Two jaws of an air gripper slide in a straight slot between a pair of these, one on each side. The jaws' grooves will be cut to match.

Measured from the slot's centre plane:
- The aluminium housing has a seat for each rail: its back wall at 10.6 mm, 11.04 mm high, 76 mm long and open at both ends.
- The housing's slot above and below the seats is 18.6 mm wide.
- A wedge, 11.4 mm wide, moves up and down between the rails at mid-length.
- Also at mid-length, an upright hole for a 2 mm pin cuts into each seat's back wall, its axis at 11.1 mm.

The fingers are long: gripping tips each jaw with about 5.5 N m in its direction of travel, or twice that when one jaw meets the part first, shared by both rails. Jaws travel 6 mm, in coolant mist and fine chips, and should run with a few hundredths of play. Jaws are pushed in from the ends at assembly. The rail must not wander lengthwise. Need: 600 a year.

A tipping jaw presses up at one end and down at the other, so the rail needs a face for each direction. A nose with two 45° flanks gives both, and centres the jaw sideways as well. The nose stands 3.3 mm into the slot and ends 6 mm from the centre plane, 0.3 mm clear of the wedge.

Sliding under load with chips about calls for a hard surface: 16MnCr5, milled from flat bar, case-hardened and ground. Grinding also sets the few hundredths of play.

The rail is 76 mm long, as long as its seat, and 11 mm high. Its back is only 1.3 mm thick behind the nose, since the housing supports it. A shallow round notch in the back, at mid-length, takes a 2 mm pin that stops it sliding out. All ends are chamfered by 0.8 mm: the corners lead the rail into its seat, and the nose leads the jaws on.

CAD program (FreeCAD, mm):

```python
"""Guide rail: x runs along the slot, y out from its centre plane, z up from the housing's underside, 23 mm below the rail."""

import math
import FreeCAD as App
import Part
from FreeCAD import Vector

TOOL_ANGLE = 45
length = 76
slot_w, rail_z, rail_h, rail_back, rail_nose = 18.6, 23, 11, 10.6, 6
rail_lead, rail_notch, rail_pin_y = 0.8, 2.1, 11.1
SIN = math.sin(math.radians(TOOL_ANGLE))


def outline(corners):
    """A polygon through the corners."""
    return Part.Face(Part.makePolygon(corners + corners[:1]))


def rail_flanks():
    """The nose of a guide rail, as (y, z) from its lower root to its upper."""
    root, nose = slot_w / 2, rail_nose
    low, high = rail_z, rail_z + rail_h
    run = root - nose
    return [(root, low), (root - run, low + run), (root - run, high - run), (root, high)]


def rail_section():
    points = [(rail_back, rail_z), *rail_flanks(), (rail_back, rail_z + rail_h)]
    return outline([Vector(-length / 2, y, z) for y, z in points])


def rail_outline():
    """As seen on its nose; the corners lead it into its seat."""
    x, low, high = length / 2, rail_z, rail_z + rail_h
    points = [
        (-x + rail_lead, low), (x - rail_lead, low), (x, low + rail_lead), (x, high - rail_lead),
        (x - rail_lead, high), (-x + rail_lead, high), (-x, high - rail_lead), (-x, low + rail_lead),
    ]
    return outline([Vector(px, 0, pz) for px, pz in points])


rail = rail_section().extrude(Vector(length, 0, 0))
rail = rail.common(rail_outline().extrude(Vector(0, 2 * rail_back, 0)))

side = rail_lead / SIN
for end in (-1, 1):
    lead = Part.makeBox(side, side, rail_h, Vector(-side / 2, -side / 2, 0))
    lead.rotate(Vector(0, 0, 0), Vector(0, 0, 1), 45)
    lead.translate(Vector(end * length / 2, rail_nose, rail_z))
    rail = rail.cut(lead)  # leads the jaw in

rail = rail.cut(Part.makeCylinder(rail_notch / 2, rail_h, Vector(0, rail_pin_y, rail_z)))  # a pin holds the rail lengthwise

result = rail.removeSplitter()
Part.show(result)
```
